Heights are measured from the open end.
- Function: carries the ring magnet of an outer-rotor fan motor, closes its magnetic circuit and joins it to the shaft's boss.
- Magnet: 28.97 mm outside diameter, 18 mm long, glued in from height 1 to 19. Four poles, up to 40 µWb each.
- Boss: its 8 mm shoulder bears on the inside of the closed end at 21.7 mm. A 5.5 mm neck passes through and is staked outside to 7 mm.
- A plastic hub, 34 mm across, is moulded over the outside. It leaves the middle of the closed end bare, 18.8 mm across. It needs at least 1.4 mm of wall and must be held against turning and lifting.
- Cooling air must pass through the closed end.
- Speed 16,000 rpm; the rotor is balanced afterwards.
- Quantity: 500,000 a year.

Each pole's flux splits and returns both ways through the wall, so 20 µWb crosses a section of 0.8 x 18 = 14.4 mm². That is 1.4 T, which mild steel carries. At 0.5 mm it would be 2.2 T, and the steel would saturate. So I draw a cup from 0.8 mm DC01 and blacken it against rust.

The bore is 29 mm, leaving a thin glue gap round the magnet. Outside it measures 30.6 mm, so the hub keeps 1.7 mm of plastic, less its draft. The inner corner radius is 2 mm, two and a half times the sheet, so that it draws without tearing.

The end is pierced with a 5.5 mm hole for the boss and six 3.2 mm vents at radius 7 mm, clear of the boss. Six 2 mm holes at radius 10.8 mm, midway between the vents, let the hub's plastic through to form heads inside. There they have flat metal to sit on, inside the corner radius.

The model, in FreeCAD:

```python
"""Rotor yoke. The open end lies at z = 18.5, the closed end above it."""

import math

import FreeCAD as App
import Part
from FreeCAD import Vector

HUB_BOTTOM = 18.5
YOKE_BORE, YOKE_T, YOKE_BEND, YOKE_TOP = 29, 0.8, 2, 41
VENTS, VENT_R, VENT_D = 6, 7, 3.2
KEY_R = 10.8
KEY_D = 2
BOSS_NECK_D = 5.5


def cup(wall):
    """The room in the yoke, grown by wall."""
    body = Part.makeCylinder(
        YOKE_BORE / 2 + wall,
        YOKE_TOP - YOKE_T + wall - HUB_BOTTOM,
        Vector(0, 0, HUB_BOTTOM),
    )
    top_edge = max(body.Edges, key=lambda e: e.CenterOfMass.z)
    return body.makeFillet(YOKE_BEND + wall, [top_edge])


def drill(d, r=0, angle=0):
    """A drill of diameter d through the closed end, at polar position r, angle."""
    a = math.radians(angle)
    return Part.makeCylinder(
        d / 2,
        YOKE_TOP - HUB_BOTTOM + 1,
        Vector(r * math.cos(a), r * math.sin(a), HUB_BOTTOM),
    )


holes = [drill(BOSS_NECK_D)]
for i in range(VENTS):
    angle = i * 360 / VENTS
    holes.append(drill(VENT_D, VENT_R, angle))
    holes.append(drill(KEY_D, KEY_R, angle + 180 / VENTS))

yoke = cup(YOKE_T).cut(cup(0)).cut(holes)

result = yoke
Part.show(result)
```
